- Carries two video antennas behind the canopy of an indoor drone; 100 a year.
- Datum: deck under the canopy, craft centre; x left, y rearward, z up.
- Antennas: stems 3 mm across and 16 long, heads 14.5 mm across, 1.8 g each. The heads start at (±16.4, 41, 40.3) and point rearward, 24° outward and 23° up. A 1.1 mm lead runs from each stem into the canopy.
- Canopy shelf at z = 33 with M2 threads at (±12, 13.2), and a 6.5 mm knob between them.
- Behind the shelf is a notch 26.4 mm wide, from y = 17 to the rear face at y = 26 and open above z = 25. Below it a beam spans z = 22 to 25.
- The tail cover's top is at z = 20.
- A hard landing gives about 10 g.

At 10 g an antenna pulls with only about 0.2 N, so the holder is shaped by angles and access, not by strength. Its two sleeves point in compound directions, which powder printing in PA12 gives at no extra cost. Milling would need several set-ups.

Each sleeve is six-sided, 21 mm long, and tapers from 9.6 to 7.4 mm over its corners. The 3.4 mm bore takes the stem with 0.2 mm a side, where glue holds it, and runs on into the body for the lead. About 1.5 mm of wall remains at the thin end.

The middle fills the notch at 26 mm wide and is hollow toward the canopy, so the leads have room. A yoke 1.8 mm thick passes round the knob to the two screws.

The screws sit well ahead of the antennas. A hook 1.5 mm thick therefore reaches under the beam, with 0.2 mm of play, and holds the rear down. It slides in from behind before the screws go in.

CAD program (CadQuery, mm):

```python
"""Antenna holder. A V of two faceted sleeves on a yoke, which is screwed to the canopy's shelf; a hook under the rear wall holds it down."""

import math
import cadquery as cq

FIT = 0.2  # play a side between printed pieces
M2_PRINTED = 2.4
ROOF_H, SHELF_H, NOSE_X, FLANK_X = 35.5, 33, 13.4, 21.5
HULL = [(-73, NOSE_X, 30.5, (11, 33.6), (6.5, ROOF_H)),
        (-42, NOSE_X, 30.5, (10.5, 33.2), (6, ROOF_H)),
        (-24, 16, 29.5, (14.5, 31.5), (8.5, ROOF_H)),
        (-11.5, FLANK_X, 27.5, (21, 28.5), (10.5, ROOF_H)),
        (10, FLANK_X, 26, (19, 31.5), (15.5, SHELF_H)),
        (18, 20.5, 25.5, (19, 31.8), (16.5, SHELF_H)),
        (26, 18.3, 22, (18, 26), (15, 27.5))]
KNOB_Y, KNOB_D = 13.2, 6.5
HOLDER_SCREW_X, HOLDER_T, HOLDER_NOTCH = 12, 1.8, (13.2, 17, 25)  # the notch: half width, y, H
HOOK_T = 1.5
HOOK_L = 2
COLLAR_AT, ANTENNA_SPLAY, ANTENNA_RISE = (16.4, 41, 40.3), 24, 23
SLEEVE_L = 21
SLEEVE_D = (9.6, 7.4)
SLEEVE_FACETS = 6
STEM_D = 3
TAIL_X = 12
TAIL_TOP = 10.5
TAIL_END = 77
TAIL_SIDE = [(23, 0), (TAIL_END, 0), (TAIL_END, TAIL_TOP), (55, TAIL_TOP), (29, 20), (23, 20)]
HOOK_H = TAIL_SIDE[-1][1] + 1.5 * FIT
SIDES = (1, -1)


def both_sides(half):
    """A closed outline from its half on the +x side."""
    return [*half, *[(-x, y) for x, y in reversed(half)]]


def polar(radius, angle):
    return radius * math.cos(math.radians(angle)), radius * math.sin(math.radians(angle))


def antenna_seat(side):
    """The end of a sleeve, with z along the antenna."""
    level, up = polar(1, ANTENNA_RISE)
    back, out = polar(level, ANTENNA_SPLAY)
    return cq.Plane(origin=(side * COLLAR_AT[0], *COLLAR_AT[1:]), xDir=(back, -side * out, 0), normal=(side * out, back, up))


half, front, low = HOLDER_NOTCH[0] - FIT, HOLDER_NOTCH[1] + FIT, HOLDER_NOTCH[2] + FIT
holder = (
    cq.Workplane("YZ")
    .polyline([(front, low), (HULL[-1][0] + 1, low), (HULL[-1][0] + 1, 30), (23, SHELF_H + 1), (front, SHELF_H + 1)])
    .close()
    .extrude(half, both=True)
)
for side in SIDES:
    sleeve = (
        cq.Workplane(antenna_seat(side))
        .workplane(offset=-SLEEVE_L)
        .polygon(SLEEVE_FACETS, SLEEVE_D[0])
        .workplane(offset=SLEEVE_L)
        .polygon(SLEEVE_FACETS, SLEEVE_D[1])
        .loft()
    )
    holder = holder.union(sleeve)

back = HULL[-1][0] + FIT
hook = [(back - HOOK_L, HOOK_H), (back + HOOK_T, HOOK_H), (back + HOOK_T, low + 2), (back, low + 3), (back, HOOK_H + HOOK_T), (back - HOOK_L, HOOK_H + HOOK_T)]
holder = holder.union(cq.Workplane("YZ").polyline(hook).close().extrude(TAIL_X - 2, both=True))

shelf = cq.Workplane("XY", origin=(0, 0, SHELF_H))
screws = [(side * HOLDER_SCREW_X, KNOB_Y) for side in SIDES]
yoke = both_sides([(KNOB_D / 2 + 1, KNOB_Y + 3.6), (HOLDER_SCREW_X - 3, KNOB_Y - 1), (HOLDER_SCREW_X + 3.3, KNOB_Y + 1), (half - 1, 21.5)])
plate = (
    cq.Workplane("XY", origin=(0, 0, SHELF_H))
    .polyline(yoke)
    .close()
    .extrude(HOLDER_T)
    .union(shelf.pushPoints(screws).circle(3.5).extrude(HOLDER_T))
)
holder = holder.union(plate)

holder = holder.cut(
    cq.Workplane("XY", origin=(0, 0, SHELF_H)).pushPoints(screws).circle(M2_PRINTED / 2).extrude(4, both=True)
)
for side in SIDES:
    holder = holder.cut(cq.Workplane(antenna_seat(side)).circle(STEM_D / 2 + FIT).extrude(-(SLEEVE_L + 8)))

# hollow toward the canopy
holder = holder.cut(
    cq.Workplane("XY", origin=(0, front, low + 1.2))
    .box(2 * half - 2.4, 12, SHELF_H - low - 1.8, centered=(True, True, False))
)

result = holder
```
